- Job: join the head's tilt servo to the pan servo in a small humanoid robot's torso.
- Datum: the tilt axis, along x; y back, z up, in mm.
- Pan horn below: axis at x 0, y 0, face at z -23.5, eight M2 holes on a 15 circle, hub 9.5 across and 1.5 high.
- Tilt servo: the same kind of horn, with its face at x 22.5 looking outward. It is on the servo before the head is lowered in from above.
- Opposite the horn, a 9.9 mm pin is fitted from outside, after the head is in. It can bear from x -20.2 to x -24.3, where its 12.5 mm flange begins.
- The servo's lower end sweeps a radius of 13.4 round the axis. The head's leads pass beneath it.
- When the head nods, its chin swings to 10 in front of the axis at the pan horn's height.
- Load: a head of about 80 g; 0.9 N m if a servo stalls. Indoor use, with falls.
- 100 a year.

Two horns at right angles and a pin call for a U, laser cut and bent from 1.5 mm aluminium.

The tilt horn's hub stands out into the cheek, so a closed hole could not pass it. That cheek ends in a fork, open upward and 10.2 mm wide, with five screw holes round its lower half. The other cheek has a plain 10 mm hole for the pin, with 4 mm of metal round it.

The web is 18 mm wide, so it ends 9 mm in front of the axis and the chin clears it by 1 mm. Its upper face lies at z -22, which leaves 8.6 mm under the servo for the leads. It has a 10 mm hole for the pan horn's hub and four screw holes.

Only the fork's cheek carries the tilt servo's torque. At stall it is bent to 900 / (1.5 x 18² / 6) = 11 MPa. The web is loaded harder: between this cheek and the pan horn it is twisted to 900 x (3 + 1.8 x 1.5 / 18) / (18 x 1.5²) = 70 MPa. The sheet is 5052-H32, which yields in shear at about 0.58 x 160 = 93 MPa, so it holds.

The part in CadQuery (millimetres):

```python
"""Neck yoke."""

import math
import cadquery as cq

SHEET = 1.5
SETBACK = 2 * SHEET
PIP_IN = 2.5  # relief holes, from the ends of a bend
M2_CLEAR = 2.2
SPAN = 45  # between the two cheeks
CHEEK = SPAN / 2
HORN_CIRCLE = 7.5
FORK_THROAT, FORK_LOBE = 5.1, 2.4
HUB_HOLE = 10
IDLER_HOLE = 10
NECK_H, NECK_W = 23.5, 18

SIDES = (1, -1)


def make_neck_yoke():
    half, flat = NECK_W / 2, SETBACK - NECK_H
    wide = HORN_CIRCLE + FORK_LOBE

    # open end that slides onto a horn
    fork_cheek = (
        cq.Workplane("YZ", origin=(CHEEK, 0, 0))
        .moveTo(-wide, 0)
        .threePointArc((-HORN_CIRCLE, FORK_LOBE), (-FORK_THROAT, 0))
        .threePointArc((0, -FORK_THROAT), (FORK_THROAT, 0))
        .threePointArc((HORN_CIRCLE, FORK_LOBE), (wide, 0))
        .lineTo(half, -3)
        .lineTo(half, flat)
        .lineTo(-half, flat)
        .lineTo(-half, -3)
        .close()
        .polarArray(HORN_CIRCLE, 180, 180, 5)
        .circle(M2_CLEAR / 2)
        .extrude(SHEET)
    )

    idler_cheek = (
        cq.Workplane("YZ", origin=(-CHEEK - SHEET, 0, 0))
        .moveTo(-half, flat)
        .lineTo(half, flat)
        .lineTo(half, 0)
        .threePointArc((0, half), (-half, 0))
        .close()
        .moveTo(0, 0)
        .circle(IDLER_HOLE / 2)
        .extrude(SHEET)
    )

    # floor with the bend at each end
    root = CHEEK + SHEET - SETBACK
    outer, inner = SETBACK * math.sqrt(0.5), (SETBACK - SHEET) * math.sqrt(0.5)
    floor = (
        cq.Workplane("XZ")
        .moveTo(-CHEEK - SHEET, flat)
        .threePointArc((-root - outer, flat - outer), (-root, -NECK_H))
        .lineTo(root, -NECK_H)
        .threePointArc((root + outer, flat - outer), (CHEEK + SHEET, flat))
        .lineTo(CHEEK, flat)
        .threePointArc((root + inner, flat - inner), (root, SHEET - NECK_H))
        .lineTo(-root, SHEET - NECK_H)
        .threePointArc((-root - inner, flat - inner), (-CHEEK, flat))
        .close()
        .extrude(half, both=True)
    )
    floor_holes = (
        cq.Workplane("XY", origin=(0, 0, -NECK_H))
        .circle(HUB_HOLE / 2)
        .polarArray(HORN_CIRCLE, 45, 360, 4)
        .circle(M2_CLEAR / 2)
        .extrude(SHEET)
    )
    yoke = floor.cut(floor_holes).union(fork_cheek).union(idler_cheek)

    # a relief hole near each end of the bends
    reach = 0.7 * SHEET * math.sqrt(0.5)
    for s in SIDES:
        for y in (PIP_IN - half, half - PIP_IN):
            pip = cq.Solid.makeCone(
                0.35 * SHEET,
                0.7 * SHEET,
                1.6 * SHEET,
                pnt=cq.Vector(s * (root + reach), y, flat - reach),
                dir=cq.Vector(s, 0, -1),
            )
            yoke = yoke.cut(cq.Workplane(obj=pip))
    return yoke


result = make_neck_yoke()
```
